Between a pipette's thumb button and its piston runs a rod that also meets both stops of the stroke. Please design it for 50,000 pipettes a year, one in each.

Heights are from its lower end at rest, set to 20 µL:
- **0:** the piston holder, 3.1 mm across, pushes up with 3.7 N at rest and 5.7 N at full travel.
- **1.5 mm:** the underside of the setting nut, with a 3.2 mm hole, is the upper stop. It sits up to 9 mm lower at smaller volumes.
- **5.5 to 47.9 mm:** the hollow spindle, bore 3.3 mm.
- **62.3 to 68.3 mm:** the button's socket, 2.92 mm across, to be a permanent press fit.
- **−10 mm:** a sprung sleeve, bored 4 mm, is felt as the first stop. The rod reaches it through a 6.8 mm hole and pushes it 2.5 mm further, against up to 10.5 N from its spring, until the sleeve meets a fixed stop.

The thumb brings up to 22 N. The rod is steamed at 121 °C and must slide freely.

A plain rod with a head at one end does everything here: the head's upper face meets the nut, its lower face the piston holder and the sprung sleeve. Upsetting the head on stainless 304 wire wastes no metal, where turning would cut 6.4 mm bar down to 3 mm over nearly the whole length. The steel stands steam.

- **Shank:** 3 mm across, with 0.2 mm of clearance in the nut and 0.3 mm in the spindle. Under 22 N it carries 22/7.07 = 3 MPa. In the button's socket it is 0.08 mm oversize, plus a knurl.
- **Length:** 68.3 mm, from the piston holder to the floor of the socket, so the thumb pushes on the rod's end and not on the press fit.
- **Head:** 6.4 mm across, to pass the 6.8 mm hole and still cover the sleeve's 4 mm bore. It bears there on 15 mm². Against the fixed stop the sleeve takes all of the thumb's push but the piston holder's 5.7 N: (22 − 5.7)/15 = 1.1 MPa, still very little. At 1.5 mm thick it takes about 2.2 wire diameters of length, little enough to upset without buckling.
- **Edges:** the head's rims are bevelled, and the upper end is chamfered to enter the button.

CAD program (CadQuery, mm):

```python
"""Plunger rod."""

import cadquery as cq

STROKE = 10
STEM_H = 111.3
ROD_SOCKET = 6
PLATE_H = 39
ROD_H, ROD_D, ROD_HEAD_D, ROD_HEAD_T = PLATE_H + STROKE, 3, 6.4, 1.5


def turn(*points):
    """Revolves an outline of (diameter, height) about z."""
    outline = cq.Workplane("XZ").polyline([(d / 2, h) for d, h in points]).close()
    return outline.revolve(360, (0, 0), (0, 1))


ROD_L = STEM_H + ROD_SOCKET - ROD_H
ROD_PROFILE = [(0, 0), (ROD_HEAD_D - 0.5, 0), (ROD_HEAD_D, 0.25), (ROD_HEAD_D, ROD_HEAD_T - 0.25), (ROD_HEAD_D - 0.5, ROD_HEAD_T), (ROD_D, ROD_HEAD_T),
               (ROD_D, ROD_L - 0.4), (ROD_D - 0.5, ROD_L), (0, ROD_L)]

result = turn(*ROD_PROFILE)
```
